Inside a padded hip belt, a metal stiffener on each side takes the clamp of a foot bracket. Your part fills the space behind that stiffener and looks after a loose nut plate.

The stiffener is 82 mm along the belt, 72 mm high and 2 mm thick, with 8 mm corners. It sits in a pocket 82.6 × 72.6 mm and 6 mm deep. Take its lower rear corner as datum. The nut plate is 26 × 14 × 4 mm, with 3 mm corners, and is centred 31 mm along and 22 mm up. Its two M4 screws come through a slot in the stiffener, 50.2 × 4.5 mm about the same centre, and clamp the bracket at the slot's middle or either end. It must slide 15 mm either way along the belt, and must stay in line when both its screws are out, since nobody can reach it. The screws end flush with its back.

Softer padding and then the wearer's hip lie behind. The left pocket mirrors the right. 600 a year.

The pad has to fill a pocket softly and act as a track for the nut plate. Foam sheet does both, and the laser cuts it to outline without a tool.

The thickness is 6 − 2 = 4 mm. That fills the pocket and also equals the nut plate, so neither the plate nor the flush screw ends stand out toward the hip.

The outline repeats the stiffener's 82 × 72 mm with 8 mm corners, so the pad goes into the pocket with the same 0.3 mm all round.

The channel is 56.6 × 14.6 mm. Its length is the plate's 26 mm plus 30 mm of travel and 0.6 mm of play. At 14.6 mm wide it cannot let a 26 mm plate turn, so the threads stay behind the slot. The channel runs right through the sheet, which makes both faces alike: turned over, the same pad fits the left side.

The part in CadQuery (millimetres):

```python
"""Stiffener pad. Backs the stiffener; its channel keeps the nut plate behind the slot when the screws are out.

x runs forward along the belt and y up; the origin lies 41 mm along and 22 mm up from the stiffener's lower rear corner.
"""

import cadquery as cq

CORE_T = 6
FOOT_U = 90
WIDTH_STEP = 15  # three widths: the ends and the middle of a slot
CLAMP_X = -50
STIFFENER_U, STIFFENER_V, STIFFENER_T = (9, 91), (-22, 50), 2
NUT_PLATE = (26, 14, 4)

channel = (
    cq.Workplane("XY")
    .center(FOOT_U + CLAMP_X - sum(STIFFENER_U) / 2, 0)
    .rect(NUT_PLATE[0] + 2 * WIDTH_STEP + 0.6, NUT_PLATE[1] + 0.6)
    .extrude(CORE_T - STIFFENER_T)
    .edges("|Z")
    .fillet(3)
)

pad = (
    cq.Workplane("XY")
    .center(0, sum(STIFFENER_V) / 2)
    .rect(STIFFENER_U[1] - STIFFENER_U[0], STIFFENER_V[1] - STIFFENER_V[0])
    .extrude(CORE_T - STIFFENER_T)
    .edges("|Z")
    .fillet(8)
    .cut(channel)
)

result = pad
```
